- Black end cover of a 19-inch patch panel, under the heads of two M6 rack screws; the same part serves both ends.
- Datum, in mm: x from the panel's middle, y rearward from the front plane of its two stacked frames, z from mid-height.
- Screws at x 232.55, z ±15.875. Outer edge at x 241.3, height 43.6.
- The next cover ends at x 209.7, with its face 1.5 in front of the plane.
- The frames' thin ears lie behind, from x 219.5 outward. Further in, the frames are open trays: free from z 1.0 to 20.8 on either side of the middle, and up to x 218.5.
- Each tray's outer wall, 1.0 thick, has a slot 3.6 x 2.3 at x 215.5, y 3.95. All walls' front edges are notched 1.2 deep at x 210.05–213.55.
- It must stay on before the screws are set. The upper frame is lowered over it from 1 mm above.
- 40,000 a year.

The face must stand 1.5 mm proud, so I use 1.5 mm DC01 lying flat on the ears, where it also spreads the screws' clamping. Black powder gives the colour.

To hold it without fasteners, the inner edge is folded back through the wall notches and then outward, with a 3.2 mm gap. The fold ends in two tabs, 3.2 mm wide, that stand in the trays' slots. The slots leave 0.2 mm a side across and 0.4 mm fore and aft, enough for the coat.

Each half of the fold starts 2.15 mm from mid-height, and its tab ends at 21.65 mm. A frame raised 1 mm therefore passes with 0.15 mm to spare at both places.

The screw slots are 10 x 6.8 mm, long across the panel. The plate is symmetrical about mid-height, so turning it over gives the other end. Two bends and the outline suit a progressive die.

The model, in OpenSCAD:

```openscad
/*
Ear plate. Lies on the ears of both frames and takes the rack screws; its tabs keep it on the frames, and back up the thin ears under overload.

The origin is the brief's, but y runs forward here: the face is at y = 1.5 and the fold at negative y.
*/

$fn = 96;

WIDTH = 482.6;
HEIGHT = 43.6;
RACK_X = 465.1;
RACK_Z = 31.75;
RACK_SLOT = [10, 6.8];
CORNER_R = 3;
ROW = HEIGHT / 2;
FRAME_T = 1;
END_SLOT_X = 215.5;
CATCH_R = 0.3;
PLATE_T = 1.5;
PLATE_R = 0.8;
PLATE_X = 210.3;
FOLD_GAP = 3.2;
TAB_W = 3.2;
TAB_PLAY = 0.15;
FOLD_X = PLATE_X + PLATE_T + PLATE_R;  // where the plate's flat begins
FOLD_INNER = 2 * FRAME_T + TAB_PLAY;
FOLD_OUTER = ROW - FRAME_T - TAB_PLAY;  // leaves a frame room to be lifted over the tab

outer_r = PLATE_R + PLATE_T;
rear = -FOLD_GAP - PLATE_T;
eps = 0.1;

// The end of an ear plate's fold (x, z), about the panel's middle height, from its bend round the tab and back
module tab_outline() {
    root = END_SLOT_X - TAB_W / 2;
    end = END_SLOT_X + TAB_W / 2;
    tip = ROW - TAB_PLAY;

    translate([PLATE_X - eps, FOLD_INNER])
        square([END_SLOT_X - PLATE_X + eps, FOLD_OUTER - FOLD_INNER]);
    hull() {
        for (x = [root + CATCH_R, end - CATCH_R])
            translate([x, tip - CATCH_R]) circle(CATCH_R);
        translate([end - PLATE_R, FOLD_INNER + PLATE_R]) circle(PLATE_R);
        translate([root, FOLD_INNER]) square([TAB_W / 2, PLATE_R]);
    }
}

module slot() {
    hull()
        for (side = [-1, 1])
            translate([side * (RACK_SLOT[0] - RACK_SLOT[1]) / 2, 0])
                circle(d = RACK_SLOT[1]);
}

// The plate from the front (x, z)
module flat_outline() {
    difference() {
        hull() {
            translate([PLATE_X - eps, -ROW]) square([CORNER_R, HEIGHT]);
            for (side = [-1, 1])
                translate([WIDTH / 2 - CORNER_R, side * (ROW - CORNER_R)])
                    circle(CORNER_R);
        }
        for (side = [-1, 1])
            translate([RACK_X / 2, side * RACK_Z / 2]) slot();
    }
}

// The sheet from above (x, y), bent back twice, with both legs longer than needed
module bends() {
    module core()
        translate([FOLD_X, PLATE_R - FOLD_GAP])
            square([WIDTH / 2 + eps - FOLD_X, FOLD_GAP - 2 * PLATE_R]);

    difference() {
        offset(r = outer_r) core();
        offset(r = PLATE_R) core();
    }
}

// Extrudes an outline (x, z) from y = front back to y = back
module upright(front, back) {
    translate([0, front, 0])
        rotate([90, 0, 0])
            linear_extrude(front - back) children();
}

module plate() {
    intersection() {
        linear_extrude(HEIGHT + 2 * eps, center = true) bends();
        union() {
            upright(PLATE_T + eps, -PLATE_R) flat_outline();

            // Behind its first bend the fold is cut back to fit inside a frame
            upright(0, rear - eps)
                for (side = [0, 1])
                    mirror([0, side]) tab_outline();
        }
    }
}

plate();
```
